The lower end of a solenoid stylus needs a closure that also attracts the plunger and carries the pin's guide. Heights run up from the body's lower end face.

- Body: bore 36 mm to height 8, then 34 mm; three 2.7 mm radial holes at height 4.
- Coil former: 14.4 mm bore, starting at height 8.5.
- Plunger: 13.8 mm across, its face at height 28.5 when at rest, with a stem 9 mm across and 5.5 long below it. A 2 mm buffer lies round the stem. Free stroke 5.5 mm, ended by this part.
- Guide nose below: M8 x 1 stud, 9 mm long, its end at height 0, above an 11.5 mm collar.
- Pin head of 6 mm and spring of 5.6 mm pass through the middle.
- It must conduct magnetic flux.
- Blow on the buffer when no work is there: about 500 N, estimated.
- Made in 500s each year.

Flux, a thread and several concentric fits all meet here, so it is one turned piece of soft free-cutting steel, nickel plated.

The pole is 14 mm across, to fit the coil former. Its top follows from the stroke: 28.5 - 2 - 5.5 = 21 mm. A recess 10 mm across and 4.5 deep draws in the plunger's stem and stays 1 mm clear of its end, so the buffer always lands first.

The flange is 35.94 mm across, a slip fit in the body, and seats on the step at height 8. Three M2.5 screws in its rim hold it. The 500 N blow loads them in shear, 500 / 3 / 3.4 = 49 MPa each.

Below, a 24 mm boss reaches down 9 mm, so that the nose's stud ends at height 0 with its collar tight. The M8 x 1 thread is 11 mm deep, 2 mm more than the stud. Above it a 7 mm bore lets pin head and spring drop out once the nose is off.

The part in build123d (millimetres):

```python
"""Pole cap."""

import math
from build123d import *

PITCH = {2.5: 0.45, 3: 0.5, 4: 0.7, 5: 0.8, 8: 1.25}  # ISO 261 coarse
FINE_PITCH = 1
LEAD_IN = 0.5
PIN_STROKE = 5.5
TIP_GAP = 4
BODY_Z = 37
CAP_SEAT_D = 36
CAP_T = 8
PLUNGER_BORE = 14
CAP_SCREW_ANGLES, CAP_TAP = (60, 180, 300), 5
BOSS_D, BOSS_H, BOSS_EDGE = 24, 9, 2
NOSE_THREAD = 8
NOSE_TAP = 11
PIN_L = 56
PIN_TOP = TIP_GAP + PIN_L
STEM_L = 5.5
PLUNGER_Z = PIN_TOP + STEM_L
SLIP_PLAY = 0.06
CUSHION_T = 2
POLE_TOP = PLUNGER_Z - CUSHION_T - PIN_STROKE - BODY_Z
POLE_RECESS_D, POLE_RECESS_L = 10, 4.5  # draws the stem in, and stays 1 clear of its end
SPRING_BORE = NOSE_THREAD - FINE_PITCH
UP = (0, 0, 1)
DOWN = (0, 0, -1)
HANGING = (Align.CENTER, Align.CENTER, Align.MAX)


def facing(point, normal, x_dir=None):
    """A place on a face, its z pointing out of the face."""
    return Location(Plane(point, x_dir=x_dir, z_dir=normal))


def radial(angle):
    return (math.cos(math.radians(angle)), math.sin(math.radians(angle)), 0)


def on_round(d, angle, z):
    return (d / 2 * radial(angle)[0], d / 2 * radial(angle)[1], z)


def core_depth(size, depth):
    """Depth of the tapping drill under a blind thread."""
    return round(depth + 1.6 * PITCH[size], 1)


def drilled(points, normal, d, depth):
    with Locations(*[facing(p, normal) for p in points]):
        Cylinder(d / 2, depth, align=HANGING, mode=Mode.SUBTRACT)


def tapped_blind(points, normal, size, depth):
    drilled(points, normal, size, depth)
    drilled(points, normal, size - PITCH[size], core_depth(size, depth))


def cap_outside():
    boss, seat, pole = BOSS_D / 2, (CAP_SEAT_D - SLIP_PLAY) / 2, PLUNGER_BORE / 2
    return [(boss - BOSS_EDGE, -BOSS_H), (boss, BOSS_EDGE - BOSS_H), (boss, 0), (seat - 0.3, 0), (seat, 0.3),
            (seat, CAP_T - LEAD_IN), (seat - LEAD_IN, CAP_T), (pole, CAP_T), (pole, POLE_TOP - LEAD_IN), (pole - LEAD_IN, POLE_TOP)]


with BuildPart() as cap:
    with BuildSketch(Plane.XZ):
        Polygon(*cap_outside(), (SPRING_BORE / 2, POLE_TOP), (SPRING_BORE / 2, -BOSS_H), align=None)
    revolve()
    drilled([(0, 0, POLE_TOP)], UP, POLE_RECESS_D, POLE_RECESS_L)
    drilled([(0, 0, -BOSS_H)], DOWN, NOSE_THREAD, NOSE_TAP)
    for angle in CAP_SCREW_ANGLES:
        tapped_blind([on_round(CAP_SEAT_D, angle, CAP_T / 2)], radial(angle), 2.5, CAP_TAP)

result = cap.part
```
